Please design the cover for the front half of a delivery robot's base; 3,000 a year, indoors, knocked by trolleys. Origin: floor under the robot's middle; x right, y rear, z up, mm.

- Rear cover: meets yours at y = 0, 420 wide, lower edge at z = 34, top at 230.
- Tower tray: level underside at z = 230.5; your cover slides in below it from the front, past a lidar 102 across at y = −165 and posts 18 across at (±120, −15).
- Chassis ears: top z = 121.5, M4 screws from below at (±76, −234).
- Emergency stop button: z = 165, hole 22.3, head 31 across and 20 high; trolleys mustn't press it.
- Sonar: two 16 mm transducers 26 apart, z = 208; board face y = −232, screws x = ±29.
- Lights: lenses 1.5 thick, z 167 to 191, from x = ±78 round to y = −179; board screws at y = −224, z = 158, x = ±94 and ±158.
- Side sensors: windows 22 × 8 at y = 0, z = 191.

The cover combines an outer skin with many seats on its inside, so I mould it in white ABS, 3 mm thick, but 1.7 at the deepest point of the two creases below the lights. It opens to the rear. The sides lean by 1 degree and the top and lower edge by 0.6, so they still look level.

The stop button sits in a dish 20 mm deep, 55 across at the mouth before rounding and 42 at the floor. Its 20 mm head ends flush with the front, where a trolley passes over it but a hand can still press it. An emergency stop also needs a yellow surround, and the moulding leaves the dish white, so I have the dish painted yellow, out to its rounded mouth, before the button goes in. The paint is one made for ABS, which strong solvents crack, and the button's hole is masked so that it stays 22.3 across.

The top has slots for the lidar, 104 wide, and for the tower posts. Both run out to the rear edge, so the cover slides on with the tower in place. Two pockets hold M4 nuts over the chassis ears. Tongues 1.4 thick and 4 long align the seam with the rear cover. Each lens lies in a recess 1.5 deep, on a ledge that gives the glue an area.

The model, in build123d:

```python
"""Front shell."""

import functools
import math
from build123d import *

WIDTH, DEPTH, HEIGHT = 420, 490, 1000
TOWER_W = 414
CORNER_R = 80
WALL = 3
DRAFT = 1
LONG_DRAFT = 0.6  # on deep faces that must look level
SEAM = 1
FRONT, REAR, SIDE = -DEPTH / 2, DEPTH / 2, TOWER_W / 2
FLAT_X = SIDE - CORNER_R  # where the flat front runs into the corners
BASE_LOW, BASE_TOP, BASE_EDGE_R = 34, 230, 7  # at the split between the base shells
LIGHT_LOW, LIGHT_TOP, LIGHT_X, LIGHT_SLANT, LIGHT_TIP = 167, 191, 78, 15, -179
LENS_T, LENS_LEDGE = 1.5, 3
CREASE_X, CREASE_Z, CREASE_DEEP = 39, 106, 1.3
STOP_Z, DISH_D, DISH_FLOOR_D, DISH_DEEP = 165, 55, 42, 20  # the dish is painted yellow
STOP_HOLE = 22.3  # IEC 60947-5-1
SONAR_Z, SONAR_PITCH, SONAR_D = 208, 26, 16
PORT_Z, PORT_L, PORT_H = 191, 22, 8
LIDAR_Y, LIDAR_WELL = -165, 104
PLATE_T = 4
SPACERS = [(s * x, y) for x, y in ((120, -15), (140, 170)) for s in (-1, 1)]
SPACER_D = 18
PAN_TOP = 35
DECK_Z = 204
SHELF_TOP = (PAN_TOP + DECK_Z + PLATE_T) / 2
SMALL_BOSS = (6.4, 2.3)
UP = (0, 0, 1)
RIGHT = (1, 0, 0)
FORE = (0, -1, 0)
AFT = (0, 1, 0)
BOTH = (-1, 1)
UNDER = (Align.CENTER, Align.CENTER, Align.MAX)


def tan(degrees):
    return math.tan(math.radians(degrees))


def facing(x, y, z, way=UP, row=None):
    """A plane through a point that looks along way; its x is row, else the robot's x, or y on the side faces."""
    return Plane((x, y, z), x_dir=row or (AFT if way[0] else RIGHT), z_dir=way)


def seat(x, y, z, way=UP):
    return facing(x, y, z, way).location


LIGHT_BOARD_X, LIGHT_BOARD_Y, LIGHT_BOSS_Z, LIGHT_BOARD_PITCH = 126, -224, 158, 64
LIGHT_SEATS = [seat(s * LIGHT_BOARD_X + k * LIGHT_BOARD_PITCH / 2, LIGHT_BOARD_Y, LIGHT_BOSS_Z, AFT) for s in BOTH for k in BOTH]
SONAR_Y, SONAR_SCREWS = -232, 58
SONAR_SEATS = [seat(s * SONAR_SCREWS / 2, SONAR_Y, SONAR_Z, AFT) for s in BOTH]
SHELL_NUT_X = 76


def prism(plane, corners, depth, radius=0, taper=0):
    with BuildPart() as solid:
        with BuildSketch(plane) as section:
            with BuildLine():
                Polyline(*corners, close=True)
            make_face()
            if radius:
                fillet(section.vertices(), radius)
        extrude(amount=depth, dir=plane.z_dir, taper=taper)
    return solid.part


def pad(plane, width, height, depth, radius=0, taper=0):
    with BuildPart() as solid:
        with BuildSketch():
            if 2 * radius >= min(width, height):
                SlotOverall(max(width, height), min(width, height), rotation=90 * (height > width))
            elif radius:
                RectangleRounded(width, height, radius)
            else:
                Rectangle(width, height)
        extrude(amount=depth, taper=taper)
    return plane.location * solid.part


def block(xs, ys, zs):
    """A box between two values on each axis."""
    return Solid.make_box(*(abs(b - a) for a, b in (xs, ys, zs)), Plane((min(xs), min(ys), min(zs))))


def ahead_of(y):
    return block((-WIDTH, WIDTH), (-DEPTH, y), (0, 2 * HEIGHT))


def across(corners):
    """A side view (y, z) drawn through the whole width."""
    return prism(Plane.YZ.offset(-WIDTH), corners, 2 * WIDTH)


def bosses(seats, size, length, deep, within=None):
    """Adds drafted screw bosses that reach from their seats back to a wall, and cores their pilots."""
    outside, pilot = size
    posts = [place * Pos(0, 0, -length) * Solid.make_cone(outside / 2 + length * tan(DRAFT), outside / 2, length) for place in seats]
    add([post & within for post in posts] if within else posts)
    with Locations(*seats):
        Cone(pilot / 2 - deep * tan(LONG_DRAFT), pilot / 2, deep, align=UNDER, mode=Mode.SUBTRACT)


def through(seats, d, reach=6):
    """Cuts holes through a sheet that lies on either side of the seats."""
    with Locations(*seats):
        Cylinder(d / 2, 2 * reach, mode=Mode.SUBTRACT)


@functools.cache
def base_body(inset=0):
    """The front half of the base, running on past the split and the lower edge."""
    half, past = WIDTH / 2 - inset, 60
    nose = half - (REAR - inset) * tan(DRAFT)
    with BuildPart() as body:
        with BuildSketch(Plane.XY.offset(-past)) as plan:
            Polygon((-nose, FRONT + inset), (nose, FRONT + inset), (half + past * tan(DRAFT), past), (-half - past * tan(DRAFT), past), align=None)
            fillet(plan.vertices().group_by(Axis.Y)[0], CORNER_R - inset)
        extrude(amount=BASE_TOP + 2 * past)
        split(bisect_by=Plane((0, 0, BASE_TOP - inset), z_dir=(0, -tan(LONG_DRAFT), 1)), keep=Keep.BOTTOM)
        fillet(body.faces().sort_by(Axis.Z)[-1].edges().sort_by(Axis.Y)[:-1], BASE_EDGE_R - inset)
    return body.part


@functools.cache
def light_window(margin):
    """The right light's outline, slanted at both ends, drawn through the corner."""
    low, top = LIGHT_LOW + margin, LIGHT_TOP - margin
    lean = LIGHT_SLANT * (top - low) / (LIGHT_TOP - LIGHT_LOW)
    inner, tip = LIGHT_X + 2 * margin, LIGHT_TIP - 3 * margin
    with BuildPart() as window:
        add(prism(Plane.XZ, [(inner, low), (WIDTH, low), (WIDTH, top), (inner + lean, top)], DEPTH, radius=2))
        add(across([(-DEPTH, 0), (tip - lean - 4, 0), (tip - lean - 4, low), (tip, top - 3), (tip, BASE_TOP), (-DEPTH, BASE_TOP)]), mode=Mode.INTERSECT)
    return window.part


def base_hem():
    """All that lies under the base's lower edge."""
    return across([(-DEPTH, BASE_LOW + DEPTH * tan(LONG_DRAFT)), (DEPTH, BASE_LOW - DEPTH * tan(LONG_DRAFT)), (DEPTH, -DEPTH), (-DEPTH, -DEPTH)])


def stop_dish(grow=0):
    return seat(0, FRONT, STOP_Z, AFT) * Solid.make_cone(DISH_D / 2 + grow, DISH_FLOOR_D / 2 + grow, DISH_DEEP + grow)


@functools.cache
def base_shell():
    """What the front and rear shells share: wall, lens seats, light bosses and side ports."""
    with BuildPart() as shell:
        add(base_body() & ahead_of(-SEAM / 2))
        add([base_body(WALL), base_hem()], mode=Mode.SUBTRACT)
        for cut in (light_window(0) - base_body(LENS_T), light_window(LENS_LEDGE)):
            add([cut, cut.mirror(Plane.YZ)], mode=Mode.SUBTRACT)
        add(pad(facing(-WIDTH, 0, PORT_Z, RIGHT), PORT_L + 0.6, PORT_H + 0.6, 2 * WIDTH, PORT_H), mode=Mode.SUBTRACT)
        bosses(LIGHT_SEATS, SMALL_BOSS, 21, 9, base_body(2))
    return shell.part


def top_slot(x, width, y, radius):
    """A notch in a base shell's top, open to the split so that the shell slides on."""
    start, flare = -math.copysign(LIDAR_WELL, y), (abs(y) + LIDAR_WELL) * tan(LONG_DRAFT)
    corners = [(x - width / 2, y), (x + width / 2, y), (x + width / 2 + flare, start), (x - width / 2 - flare, start)]
    return prism(Plane.XY.offset(BASE_TOP - 8), corners, 10, radius)


def lap(s, inner, outer, reach):
    """The half-wall lap at the split between the base shells."""
    return pad(facing(s * (WIDTH - inner - outer) / 2, -SEAM / 2, 112, AFT), inner - outer, 120 + reach, reach, taper=DRAFT)


with BuildPart() as shell:
    add(base_shell())
    add([top_slot(0, LIDAR_WELL, LIDAR_Y - LIDAR_WELL / 2, LIDAR_WELL / 2), top_slot(0, 2 * SPACERS[1][0] + SPACER_D + 1, SPACERS[1][1] - 10, 9)], mode=Mode.SUBTRACT)
    add([lap(s, WALL, 1.6, 4) for s in BOTH])
    add(stop_dish(WALL))
    add(stop_dish(), mode=Mode.SUBTRACT)
    fillet(shell.edges().filter_by(GeomType.CIRCLE).filter_by(lambda e: abs(e.radius - DISH_D / 2) < 0.01), 2)
    through([seat(0, FRONT + DISH_DEEP, STOP_Z, FORE)], STOP_HOLE)
    through([seat(s * SONAR_PITCH / 2, FRONT, SONAR_Z, FORE) for s in BOTH], SONAR_D + 0.5)
    # the cheeks fall away from a V-shaped crease that carries on the slant of the lights
    top = LIGHT_LOW - 1
    tips = [(LIGHT_X, FRONT, top), (LIGHT_X + 2, FRONT + CREASE_DEEP, top - 1), (CREASE_X, FRONT, CREASE_Z), (FLAT_X, FRONT, top)]
    cheek = Solid(Shell([Face(Wire.make_polygon(tips[:k] + tips[k + 1:])) for k in range(4)])).fix()
    add([cheek, cheek.mirror(Plane.YZ)], mode=Mode.SUBTRACT)
    bosses(SONAR_SEATS, SMALL_BOSS, 11, 9)
    for s in BOTH:  # pockets for M4 nuts, over the chassis ears
        x = s * SHELL_NUT_X
        add(pad(facing(x, FRONT + 2, SHELF_TOP + 4.15, AFT), 11.6, 8.4, 15, taper=LONG_DRAFT))
        add(pad(facing(x, FRONT + 17, SHELF_TOP + 4.2, FORE), 7.4, 3.6, 10.2, taper=LONG_DRAFT), mode=Mode.SUBTRACT)
        add(pad(facing(x, FRONT + 17, SHELF_TOP + 1, FORE), 4.6, 4, 8.4, taper=LONG_DRAFT), mode=Mode.SUBTRACT)

result = shell.part
```
